This is the end cover of a pool robot's upper body. All positions are from the robot's middle at floor level.

- Middle covers meet it 79 mm forward, where the body is 396 wide and 268 high. It may reach 210 forward.
- Flank covers take the sides below 148 to 169 up, as far as 174 forward.
- Chassis bosses for 4.2 screws: ±152 sideways, 138 up, facing forward at 174; and ±177 sideways, 143 forward, 208 up, on a ledge falling 10 degrees forward.
- A grille, 304 wide and 151 to 227 up, screws on from behind at ±166 sideways, 180 up, 172.4 forward.
- A filter lid, 338 wide at 79 forward and 322 at 174, its underside 231 up, drops in between the shoulders. Its rim rests on the cover, and its hooks, ±160 to 170 sideways, lock in 120 forward and 216 to 225 up, pulling up 25 N each.

Sun, chlorine, knocks against walls. 40,000 a year.

Sun and pool water point to ASA, and a double-curved shell with this many seats to injection moulding. The wall is 2.6 mm.

The front face is bowed and carries the lower part of the grille's mouth; the lid's rim completes the top. Behind it a 3 mm deck slopes at 10 degrees like the chassis ledge, so the deck screws clamp it flat. The deck ends in an upright step 120 mm forward. Two windows there, 18 by 9.5 mm, take the hooks, whose pull goes straight into the step.

Under the face lies a recess with ten ribs and two sunk screw seats. Eight 3 mm holes help to drain the mouth's lower lip, which falls only 1.5 mm toward its front edge. The cover is drawn along the travel. Slides form the side seams, and pins from above the holes in deck and lip.

CAD program (FreeCAD, mm):

```python
"""Bezel."""

import math
import FreeCAD as App
import Part
from FreeCAD import Vector

WALL = 2.6  # covers
DRAFT = 1
FINE_DRAFT = 0.6  # bores, ribs and deep walls
ROOT_R, RIB_R = 1.2, 0.7  # inside corners between walls, and at ribs and in close quarters
SEAM = 0.3
FAR = 300  # beyond every piece
CLEAR = 4.6
HEAD_ROOM = 8.8
SMALL_PILOT = 2.8
SMALL_BOSS = 7.4
HULL_HALF, HULL_TAPER = 202, 29
HULL_TOP, HULL_FALL = 272, 28
HULL_BOTTOM, HULL_RISE = 109, 24
HULL_END, HULL_STEP = 210, 35
CROWN_R, SHOULDER_R, BILGE_R = 1200, 42, 30
NOSE_Y, NOSE_BOW, NOSE_EDGE_R = 203, 6, 5
MOUTH_HALF, MOUTH_TOP, MOUTH_BOTTOM = 157.5, 230.5, 149.5
THROAT_HALF, THROAT_TOP, THROAT_BOTTOM, THROAT_Y = 152, 227.5, 151, 179
MOUTH_BOW, MOUTH_R = 9, 24
MID_Y = 79  # seam between the middle covers and the two ends
STEP_Y = 120  # where the lid's rim ends
DECK_Z, DECK_SLOPE = 215, 10  # seam under the rim, at STEP_Y
DECK_X, DECK_WALL = 153.5, 3
DECK_SCREW = (177, 143)
WAIST_Z = 148
FLANK_END = 174
CHIN_SCREW_X, CHIN_SCREW_Z, CHIN_Y, CHIN_Z = 152, 138, 179, 131
LIP_DRAINS, LIP_DRAIN_PITCH, LIP_DRAIN_Y, LIP_DRAIN_D = 8, 29, 186, 3
CHIN_RIBS = 10
CHIN_RIB_PITCH = 29.5
GATE_LAND_Z = 116.5
GRILLE_Y, GRILLE_PLATE = 170, 2.4
GRILLE_SCREW_X, GRILLE_SCREW_Z = 166, 180
CAGE_TOP = 231
LID_BACK_HALF = 169
LID_FRONT_HALF = 161
LID_CORNER_Y = 174
LID_FRONT_Y = 180
HOOK_WINDOW = (159, 177, 216, 225.5)


def tan(degrees):
    return math.tan(math.radians(degrees))


def XY(u, v, w):
    """The point (u, v) at height w over the plan."""
    return Vector(u, v, w)


def XZ(u, v, w):
    """The point (u, v) of a front view, w toward the front."""
    return Vector(u, -w, v)


def YZ(u, v, w):
    """The point (u, v) of a side view, w toward +x."""
    return Vector(w, u, v)


def outline(plane, points, height):
    """A closed wire through corners (u, v) or (u, v, radius), at that height over the plane."""
    ends = []
    for before, corner, after in zip(points[-1:] + points[:-1], points, points[1:] + points[:1]):
        at, r = Vector(corner[0], corner[1], 0), corner[2] if len(corner) > 2 else 0
        if r:
            a = (Vector(before[0], before[1], 0) - at).normalize()
            b = (Vector(after[0], after[1], 0) - at).normalize()
            half = math.acos(max(-1, min(1, a.dot(b)))) / 2
            middle = (a + b).normalize()
            stops = [at + a * (r / math.tan(half)), at + middle * (r / math.sin(half) - r), at + b * (r / math.tan(half))]
        else:
            stops = [at]
        ends.append([plane(p.x, p.y, height) for p in stops])
    edges = []
    for here, there in zip(ends, ends[1:] + ends[:1]):
        if len(here) > 1:
            edges.append(Part.Arc(*here).toShape())
        edges.append(Part.makeLine(here[-1], there[0]))
    return Part.Wire(edges)


def grown(points, by):
    """The same corners, with every side moved outward."""
    hand = math.copysign(1, sum(a[0] * b[1] - a[1] * b[0] for a, b in zip(points, points[1:] + points[:1])))
    moved = []
    for before, corner, after in zip(points[-1:] + points[:-1], points, points[1:] + points[:1]):
        at = Vector(corner[0], corner[1], 0)
        a = (at - Vector(before[0], before[1], 0)).normalize()
        b = (Vector(after[0], after[1], 0) - at).normalize()
        at = at + Vector(a.y + b.y, -a.x - b.x, 0) * (hand * by / (1 + a.dot(b)))
        r = corner[2] if len(corner) > 2 else 0
        moved.append((at.x, at.y, r and max(r + by * hand * math.copysign(1, a.cross(b).z), 0.4)))
    return moved


def oblong(u0, u1, v0, v1, r=0):
    return [(u0, v0, r), (u1, v0, r), (u1, v1, r), (u0, v1, r)]


def mirrored(half):
    """A whole outline from its half at u > 0."""
    return half + [(-p[0], *p[1:]) for p in half[::-1] if p[0]]


def prism(plane, points, start, end, draft=0):
    """The outline at height start over the plane, drawn to height end and narrowing by the draft."""
    first = outline(plane, points, start)
    if not draft:
        return Part.Face(first).extrude(plane(0, 0, end - start))
    return Part.makeLoft([first, outline(plane, grown(points, -abs(end - start) * tan(draft)), end)], True, True)


def block(x0, x1, y0, y1, z0, z1):
    return Part.makeBox(abs(x1 - x0), abs(y1 - y0), abs(z1 - z0), Vector(min(x0, x1), min(y0, y1), min(z0, z1)))


def rod(d, start, end, draft=0):
    """A round boss or hole of diameter d at start, narrowing by the draft toward end."""
    base = Vector(*start)
    way = Vector(*end) - base
    if draft:
        return Part.makeCone(d / 2, d / 2 - way.Length * tan(draft), way.Length, base, way)
    return Part.makeCylinder(d / 2, way.Length, base, way)


def pilot(d, mouth, end):
    """A deep cored hole for a thread-forming screw, with draft."""
    return rod(d + 0.1, mouth, end, FINE_DRAFT)


def both(shape):
    return [shape, shape.mirror(Vector(0, 0, 0), Vector(1, 0, 0))]


def new_edges(shape, *parts):
    """The edges of a shape that lie on no edge of the parts it was made from."""
    old = Part.makeCompound([e for part in parts for e in part.Edges])
    found = []
    for e in shape.Edges:
        middle = Part.Vertex(e.valueAt((e.FirstParameter + e.LastParameter) / 2))
        if old.distToShape(middle)[0] > 0.001:
            found.append(e)
    return found


def arched(y, half, top, bottom, top_bow, bottom_bow, top_r, bottom_r):
    """A section across the body: bowed top and bottom, upright sides, round corners."""
    bows = []
    for way, crown, bow, r in ((1, top, top_bow, top_r), (-1, bottom, bottom_bow, bottom_r)):
        big = (half**2 + bow**2) / 2 / bow
        lean = math.asin((half - r) / (big - r))
        z = crown - way * (big - (big - r) * math.cos(lean))
        corner = [Vector(way * (half - r + r * math.sin(a)), y, z + way * r * math.cos(a)) for a in (math.pi / 2, math.pi / 4 + lean / 2, lean)]
        bows.append([*corner, Vector(0, y, crown), *(Vector(-p.x, y, p.z) for p in corner[::-1])])
    edges = []
    for here, there in (bows, bows[::-1]):
        edges += [Part.Arc(*here[k:k + 3]).toShape() for k in (0, 2, 4)]
        edges.append(Part.makeLine(here[-1], there[0]))
    return Part.Wire(edges)


def hull(inset=0):
    """The upper body as one solid; inset gives the room inside a wall of that thickness."""
    sections = []
    for y in range(-HULL_END, HULL_END + 1, HULL_STEP):
        s = abs(y) / HULL_END
        half = HULL_HALF - HULL_TAPER * s**2 - inset
        sections.append(arched(y, half, HULL_TOP - HULL_FALL * s**2 - inset, HULL_BOTTOM + HULL_RISE * s**6 + inset * (1 + 0.2 * s**6),
                               half**2 / 2 / CROWN_R, 2 + 14 * s**4, SHOULDER_R - inset, BILGE_R + 12 * s**5 - inset))
    return Part.makeLoft(sections, True, False, False, 8)


def deck_z(y):
    return DECK_Z - (abs(y) - STEP_Y) * tan(DECK_SLOPE)


def over_deck(lift=0, back=-STEP_Y):
    """All that lies over the sloping seam between bezel and rim."""
    return prism(YZ, [(-FAR, deck_z(FAR) + lift), (back, deck_z(back) + lift), (back, FAR), (-FAR, FAR)], -FAR, FAR)


def mouth(y, grow=0):
    """The oval opening of the bezel at that depth."""
    s = (y - THROAT_Y) / (NOSE_Y - THROAT_Y)
    half, top, bottom = (a + (b - a) * s for a, b in ((THROAT_HALF, MOUTH_HALF), (THROAT_TOP, MOUTH_TOP), (THROAT_BOTTOM, MOUTH_BOTTOM)))
    return arched(-y, half + grow, top + grow, bottom - grow, MOUTH_BOW, MOUTH_BOW, MOUTH_R + grow, MOUTH_R + grow)


def funnel(grow=0, back=THROAT_Y):
    return Part.makeLoft([mouth(back, grow), mouth(HULL_END, grow)], True, True)


def nose(inset=0):
    """The front end of the upper body, with its bowed face."""
    front, back = inset - NOSE_Y, -MID_Y - SEAM / 2 + (5 if inset else 0)
    edge = front + NOSE_BOW * (HULL_END / 175) ** 2
    left, right = Vector(-HULL_END, edge, 0), Vector(HULL_END, edge, 0)
    bow = Part.Arc(left, Vector(0, front, 0), right).toShape()
    sides = Part.makePolygon([right, Vector(HULL_END, back, 0), Vector(-HULL_END, back, 0), left])
    end = Part.Face(Part.Wire([bow, *sides.Edges])).extrude(Vector(0, 0, FAR))
    end = end.common(hull(inset))
    face = [f for f in end.Faces if isinstance(f.Surface, Part.Cylinder)][0]
    return end.makeFillet(NOSE_EDGE_R - inset, face.Edges).Solids[0]


def lid_plan(grow=0, back=MID_Y + SEAM):
    """The lid from above, with its bowed front edge."""
    side = LID_BACK_HALF + (MID_Y + SEAM - back) * (LID_BACK_HALF - LID_FRONT_HALF) / (LID_CORNER_Y - MID_Y - SEAM)
    return grown(mirrored([(side, -back, 5), (LID_FRONT_HALF, -LID_CORNER_Y, 7), (0, -LID_FRONT_Y - 5, 2200)]), grow)


def flank_room(grow=0):
    """Side view of the lower quarters, which the flanks take from the bezels."""
    side = mirrored([(FLANK_END, 90), (FLANK_END - 1, 146, 15), (FLANK_END - 11, 169, 8), (MID_Y, WAIST_Z)])
    return prism(YZ, grown(side, grow), -FAR, FAR)


def chin_pocket(grow=0):
    """The recess under the bezel's face."""
    half = CHIN_SCREW_X + 3 + grow
    sections = []
    for y, lift in ((CHIN_Y - grow, 0), (HULL_END + 5, 0.6)):
        top = CHIN_Z + grow + lift
        left, right = Vector(-half - lift, -y, top + 11.5), Vector(half + lift, -y, top + 11.5)
        arc = Part.Arc(left, Vector(0, -y, top), right).toShape()
        sides = Part.makePolygon([right, Vector(half - 14 + lift, -y, 100), Vector(14 - half - lift, -y, 100), left])
        sections.append(Part.Wire([arc, *sides.Edges]))
    pocket = Part.makeLoft(sections, True, True)
    # the arc at the back of the recess
    arcs = [e for e in pocket.Edges if e.CenterOfMass.y > grow - CHIN_Y - 1 and e.CenterOfMass.z > CHIN_Z + grow]
    return pocket.makeFillet(ROOT_R + grow, arcs).Solids[0]


def chin_recesses(grow=0):
    return both(rod(HEAD_ROOM + 2 * grow, (CHIN_SCREW_X, -CHIN_Y + 2.4 + grow, CHIN_SCREW_Z), (CHIN_SCREW_X, -HULL_END, CHIN_SCREW_Z), -DRAFT))


def deck_holes():
    x, y = DECK_SCREW
    return both(rod(CLEAR, (x, -y, 204), (x, -y, 220))) + both(rod(10, (x, -y, deck_z(y) - 1), (x, -y, 220)))


LIP_DRAIN_X = [(k - (LIP_DRAINS - 1) / 2) * LIP_DRAIN_PITCH for k in range(LIP_DRAINS)]


def lip_drains(d=LIP_DRAIN_D):
    """They empty the lower lip of the bezel's mouth."""
    return [rod(d, (x, -LIP_DRAIN_Y, MOUTH_BOTTOM - 5 + MOUTH_BOW * (x / MOUTH_HALF) ** 2), (x, -LIP_DRAIN_Y, MOUTH_BOTTOM + 12)) for x in LIP_DRAIN_X]


before, tool = nose(WALL), funnel(WALL)
room = before.cut(tool)
room = room.makeFillet(ROOT_R, [e for e in new_edges(room, before, tool) if e.CenterOfMass.y < -THROAT_Y - 5])
before, tool = room, chin_pocket(WALL)
room = before.cut(tool)
room = room.makeFillet(ROOT_R, sorted(new_edges(room, before, tool), key=lambda e: e.Length)[-2:])
room = room.cut(chin_recesses(WALL))

lid_room = prism(XY, lid_plan(SEAM, 60), CAGE_TOP - 1, FAR)
bezel = nose().cut([funnel(0, THROAT_Y - 1), chin_pocket(), *chin_recesses()])
bezel = bezel.cut(room)
bezel = bezel.cut([over_deck(), flank_room(SEAM / 2), lid_room])

# deck, step and grille bosses, trimmed to the shell
deck = [(-HULL_END, deck_z(HULL_END)), (-STEP_Y, DECK_Z), (-STEP_Y, FAR), (WALL - STEP_Y, FAR), (WALL - STEP_Y, deck_z(STEP_Y - WALL) - DECK_WALL), (-HULL_END, deck_z(HULL_END) - DECK_WALL)]
plan = [(DECK_X - 0.1, -HULL_END), (HULL_END, -HULL_END), (HULL_END, -MID_Y), (DECK_X + 1.5, -MID_Y), (DECK_X + 1.5, 3 - GRILLE_Y), (DECK_X - 0.1, 3 - GRILLE_Y)]
pieces = both(prism(YZ, deck, 0, FAR).common(prism(XY, plan, 0, FAR + 1)))
pieces += both(rod(SMALL_BOSS, (GRILLE_SCREW_X, -GRILLE_Y - GRILLE_PLATE, GRILLE_SCREW_Z), (GRILLE_SCREW_X, -HULL_END, GRILLE_SCREW_Z), -FINE_DRAFT))
inside = pieces[0].fuse(pieces[1:])
inside = inside.cut([funnel(WALL / 2, THROAT_Y - 1), lid_room])
inside = inside.common(nose(WALL / 2))
before = bezel
bezel = before.fuse(inside)
bezel = bezel.makeFillet(RIB_R, [e for e in new_edges(bezel, before, inside) if e.Length > 40 and abs(e.CenterOfMass.x) > DECK_SCREW[0]])

# side walls of the filter well
plan = [(DECK_X, -GRILLE_Y), (DECK_X + 0.9, -MID_Y - SEAM), (DECK_X + 2.8, -MID_Y - SEAM), (DECK_X + 3.3, -STEP_Y), (DECK_X + 2.7, -GRILLE_Y)]
side = [(-GRILLE_Y, deck_z(GRILLE_Y) - DECK_WALL), (-MID_Y, deck_z(MID_Y) - DECK_WALL), (-MID_Y, CAGE_TOP - 1.5), (-STEP_Y, CAGE_TOP - 1), (-GRILLE_Y, CAGE_TOP - 9)]
upstands = both(prism(XY, plan, 180, CAGE_TOP - 1).common(prism(YZ, side, -FAR, FAR)))
before = bezel
bezel = before.fuse(upstands)
bezel = bezel.makeFillet(ROOT_R, [e for e in new_edges(bezel, before, *upstands)
                                  if e.Length > 45 and abs(e.CenterOfMass.x) > DECK_X + 2 and e.CenterOfMass.y < -STEP_Y - 10])

body = hull(0.4)
ribs = []
for k in range(CHIN_RIBS):
    x = (k - (CHIN_RIBS - 1) / 2) * CHIN_RIB_PITCH
    rib = prism(XZ, oblong(x - 1, x + 1, 110, CHIN_Z + 1.5 + 11.5 * (x / 155) ** 2), CHIN_Y - 1, NOSE_Y - NOSE_BOW - 2, FINE_DRAFT)
    ribs.append(rib.common(body))
bezel = bezel.fuse(ribs)
bezel = bezel.cut(both(pilot(SMALL_PILOT, (GRILLE_SCREW_X, -GRILLE_Y - GRILLE_PLATE, GRILLE_SCREW_Z), (GRILLE_SCREW_X, -NOSE_Y + 12, GRILLE_SCREW_Z))))
bezel = bezel.cut(both(rod(CLEAR, (CHIN_SCREW_X, -CHIN_Y, CHIN_SCREW_Z), (CHIN_SCREW_X, -GRILLE_Y, CHIN_SCREW_Z))))
bezel = bezel.fuse(block(-7, 7, 2.6 - CHIN_Y, -FLANK_END - 0.3, GATE_LAND_Z, GATE_LAND_Z + 2))  # flat for the gate
hook_windows = both(prism(XZ, oblong(*HOOK_WINDOW, 1), STEP_Y - WALL - 0.1, STEP_Y + 0.1))
bezel = bezel.cut(deck_holes() + lip_drains() + hook_windows)

result = bezel.removeSplitter()
Part.show(result)
```
